Lower housing half of a table-top pump unit, 20,000 a year. Datum: table, plan centre; mm.

- Feet, 3 high: (±38, ±43).
- Upper shell: skirt 110.6 x 130.6 inside, corners R23.8, down to z 28; 2.3 screw pilots open at (±26, ±53, 32).
- Pump, 130 g, along y at x -27, z 24: foam sleeve 32 across, centred on y -26; head's face at y 18. Its clamp rests at z 25, with holes at x -47 and -7.
- Battery, 37 x 68 x 19: centre (14.8, -10).
- Two valves, frames 13 wide, 20 long, 15 high: (42, -38.5, 29) and (42, 30.5, 29); each has a head 8 long on its +y end. Vent valve, 10 square: (22, 32, 29).
- Air socket: 10.8 neck through the +x wall at y 0, z 29; its leg stands at (42, 0, 16).

The pump needs room air. Parcels get dropped.

The tub locates everything heavy, so one ABS moulding carries all the seats. Walls and floor are 2.2 mm. The rim is 109.8 x 129.8 mm at z 32 and slips inside the skirt with a 4 mm overlap. The sides taper by 6 degrees, which also frees the mould.

Four screw towers meet the shell's pilots, and a fifth carries the socket's leg. They are cored from below, which leaves 1.5 mm walls and a 2.5 mm deck under each screw head, and avoids thick plastic that would sink.

Two cradle ribs of 15.5 mm radius squeeze the pump's 16 mm foam by 0.5 mm. Two more ribs stand 1.5 mm ahead of its head and stop it in a drop. Slotted ribs hold the valves and low ones the battery's ends. The wall slot is 11 mm wide and open upward, so the socket drops in with its valves attached. Five slots of 2 x 14 mm let the pump breathe.

CAD program (build123d, mm):

```python
"""Tub."""

from build123d import *

UNIT_W = 115
UNIT_L = 135
UNIT_R = 26
WALL = 2.2
FOOT_H = 3
RIM_Z = 32
TUB_DRAFT = 6
TUB_EDGE = 5
TUB_INSET, FLOOR_Z = 2.6, FOOT_H + WALL
CASE_SCREWS = [(26 * i, 53 * j) for i in (-1, 1) for j in (-1, 1)]
BOSS_D, PILOT_D, PILOT_DEEP, SCREW_CLEAR, HEAD_CLEAR, RIB_T = 6.4, 2.3, 10, 3.2, 6.2, 1.4  # for 2.9 thread-forming screws
AIR_Z, CROSS_X = 29, 42  # height of the hose socket and the inner tubes; the socket's cross
SOCKET_D = 10.8
PUMP_X = -27
PUMP_Z = 24
MOTOR_Y = -45
MOTOR_D = 28
MOTOR_L = 36
HEAD_L = 27
PUMP_PORT = 7
PUMP_FACE = MOTOR_L + HEAD_L
SLEEVE_Y = -26
SLEEVE_L = 24
SLEEVE_T = 2
CLAMP_SPAN = 20
CRADLE_R = MOTOR_D / 2 + SLEEVE_T - 0.5
VALVE_W = 13
VALVE_H = 15
VALVE_FRAME = 20
VALVE_YS = (-38.5, 30.5)  # middles of the pressure and the vacuum valve's frames
DUMP_W = 10
DUMP_AT = (22, 32)
DUMP_RIBS = (-4.5, 4.5)
SOCKET_FOOT = 16  # the air socket stands this high on a screw tower under its cross
BATTERY = (37, 68, 19)
BATTERY_AT = (14.8, -10)
VENT_AT = (-4, 42)
VENT_PITCH = 5
VENT_SLOT = (2, 14)
UP = (Align.CENTER, Align.CENTER, Align.MIN)
FORWARD = (Align.MIN, Align.CENTER, Align.CENTER)


def spun(points, axis=Axis.X):
    """A solid of revolution from (along, radius) points."""
    with BuildPart() as part:
        with BuildSketch(Plane(axis.position, x_dir=axis.direction, z_dir=Plane(axis.position, z_dir=axis.direction).x_dir)):
            Polygon(*points, align=None)
        revolve(axis=axis)
    return part.part


def rod(d, start, end, axis=Axis.X, end_d=None):
    return spun([(start, 0), (start, d / 2), (end, (end_d or d) / 2), (end, 0)], axis)


def drafted(section, plane, depth, taper):
    """A sketch drawn out from a parting plane, with draft; a negative depth goes the other way."""
    with BuildPart() as part:
        with BuildSketch():
            add(section)
        extrude(amount=abs(depth), taper=taper)
        if depth < 0:
            mirror(about=Plane.XY, mode=Mode.REPLACE)
    return part.part.moved(Location(plane))


def case_outline(inset):
    with BuildSketch() as sketch:
        RectangleRounded(UNIT_W - 2 * inset, UNIT_L - 2 * inset, UNIT_R - inset)
    return sketch.sketch


def case_form(inset, z0, z1, draft, edge):
    """A drafted block of the unit's outline from z0 to z1, with its far edge rounded."""
    outline = case_outline(inset)
    with BuildPart() as part:
        add(drafted(outline, Plane.XY.offset(z0), z1 - z0, draft))
        fillet(part.faces().sort_by(Axis.Z)[-1 if z1 > z0 else 0].edges(), edge)
    return part.part


def wall_notch(d, x0, side):
    """A slot for the air socket, open upward (side 1) or downward (-1)."""
    with BuildPart() as part:
        with BuildSketch(Plane.YZ.offset(x0)):
            with Locations((0, AIR_Z)):
                Circle(d / 2)
                Polygon((-d / 2, 0), (d / 2, 0), (d / 2 + 0.3, 6 * side), (-d / 2 - 0.3, 6 * side), align=None)
        extrude(amount=UNIT_W / 2 + 1 - x0)
    return part.part


CLAMP_SCREWS = [(PUMP_X + side * CLAMP_SPAN, SLEEVE_Y) for side in (-1, 1)]
CLAMP_Z = PUMP_Z + 1
TOWERS, TOWER_DECK = [*((x, y, RIM_Z) for x, y in CASE_SCREWS), (CROSS_X, 0, SOCKET_FOOT)], 2.5


def tower_cores():
    towers = [rod(HEAD_CLEAR + 0.6, FOOT_H, z - TOWER_DECK, Axis((x, y, 0), (0, 0, 1)), HEAD_CLEAR) for x, y, z in TOWERS]
    return towers + [rod(3.2, FOOT_H, CLAMP_Z - PILOT_DEEP - 1.2, Axis((x, y, 0), (0, 0, 1)), 2.9) for x, y in CLAMP_SCREWS]


outside, room = case_form(TUB_INSET, RIM_Z, FOOT_H, TUB_DRAFT, TUB_EDGE), case_form(TUB_INSET + WALL, RIM_Z, FLOOR_Z, TUB_DRAFT, TUB_EDGE - WALL)
within = case_form(TUB_INSET + WALL / 2, RIM_Z, FLOOR_Z - 1, TUB_DRAFT, TUB_EDGE - WALL / 2)
bed, cores = rod(2 * CRADLE_R, SLEEVE_Y - SLEEVE_L, SLEEVE_Y + SLEEVE_L, Axis((PUMP_X, 0, PUMP_Z), (0, 1, 0))), tower_cores()
notch, root = wall_notch(SOCKET_D + 0.2, UNIT_W / 2 - 8, 1), FLOOR_Z - 0.5
with BuildPart() as ribs:
    with BuildSketch(Plane.XY.offset(root)):  # pump cradle
        with Locations([(PUMP_X, SLEEVE_Y + side * 8) for side in (-1, 1)]):
            Rectangle(2 * CRADLE_R + 2, RIB_T + 0.2)
    extrude(amount=PUMP_Z - 4 - root, taper=0.55)
    add(bed, mode=Mode.SUBTRACT)
    with BuildSketch(Plane.XY.offset(root)):  # valve pockets
        with Locations([(CROSS_X - VALVE_W / 2 - 2, y + side * 5) for y in VALVE_YS for side in (-1, 1)]):
            Rectangle(24, RIB_T + 0.3, align=FORWARD[:2])
    extrude(amount=AIR_Z - root, taper=0.55)
    with BuildSketch(Plane.XZ):
        with Locations((CROSS_X, AIR_Z - VALVE_H / 2)):
            Polygon(*((side * (VALVE_W / 2 + gap), z) for side, gap,
                      z in ((-1, 0.1, 0), (1, 0.1, 0), (1, 0.25, VALVE_H), (-1, 0.25, VALVE_H))), align=None)
    extrude(amount=UNIT_L / 2, both=True, mode=Mode.SUBTRACT)
    with BuildSketch(Plane.XY.offset(root)):  # saddles of the vent valve
        with Locations([(DUMP_AT[0], DUMP_AT[1] + y) for y in DUMP_RIBS]):
            Rectangle(DUMP_W + 4, RIB_T + 0.3)
    extrude(amount=AIR_Z + 2 - root, taper=0.55)
    with BuildSketch(Plane.XZ):
        with Locations((DUMP_AT[0], AIR_Z - DUMP_W / 2)):
            Polygon(*((side * (DUMP_W / 2 + gap), z) for side, gap, z in ((-1, 0.05, 0), (1, 0.05, 0), (1, 0.2, DUMP_W), (-1, 0.2, DUMP_W))),
                    align=None)
    extrude(amount=-UNIT_L / 2, mode=Mode.SUBTRACT)
    with BuildSketch(Plane.XY.offset(root)):  # end stops of the valves
        with Locations([(CROSS_X - VALVE_W / 2, side * (VALVE_FRAME / 2 - VALVE_YS[0] + 1.3)) for side in (-1, 1)]):
            Rectangle(24, RIB_T + 0.3, align=FORWARD[:2])
    extrude(amount=AIR_Z - 3 - root, taper=0.55)
    with BuildSketch(Plane.XY.offset(root)):  # a knock sends the pump against these, or against the screw tower behind it
        with Locations([(PUMP_X + side * 4, MOTOR_Y + PUMP_FACE + 6.5) for side in (-1, 1)]):
            Rectangle(RIB_T, 10)
    extrude(amount=PUMP_Z - PUMP_PORT - root, taper=0.55)
    with BuildSketch(Plane.XY.offset(root)):  # battery stops
        with Locations([(BATTERY_AT[0], BATTERY_AT[1] + side * (BATTERY[1] / 2 + 1.2)) for side in (-1, 1)]):
            Rectangle(14, RIB_T)
    extrude(amount=7, taper=1)
    add(within, mode=Mode.INTERSECT)
with BuildPart() as part:
    add(outside)
    add(room, mode=Mode.SUBTRACT)
    add(ribs.part)
    for x, y, top in TOWERS:  # screw towers
        with Locations((x, y, root)):
            Cone(HEAD_CLEAR / 2 + 1.8, HEAD_CLEAR / 2 + 1.5, top - root, align=UP)
            Cylinder(SCREW_CLEAR / 2, top, align=UP, mode=Mode.SUBTRACT)
    with Locations([(x, y, root) for x, y in CLAMP_SCREWS]):
        Cone(BOSS_D / 2, BOSS_D / 2 - 0.22, CLAMP_Z - root, align=UP)
    with Locations([(x, y, CLAMP_Z - PILOT_DEEP) for x, y in CLAMP_SCREWS]):
        Cone(PILOT_D / 2 - 0.05, PILOT_D / 2 + 0.05, PILOT_DEEP, align=UP, mode=Mode.SUBTRACT)
    add(cores, mode=Mode.SUBTRACT)
    with BuildSketch(Plane.XY.offset(FOOT_H)):  # the pump breathes here
        with Locations(VENT_AT), GridLocations(VENT_PITCH, 0, 5, 1):
            SlotOverall(VENT_SLOT[1], VENT_SLOT[0], rotation=90)
    extrude(amount=WALL, mode=Mode.SUBTRACT)
    add(notch, mode=Mode.SUBTRACT)

result = part.part
```
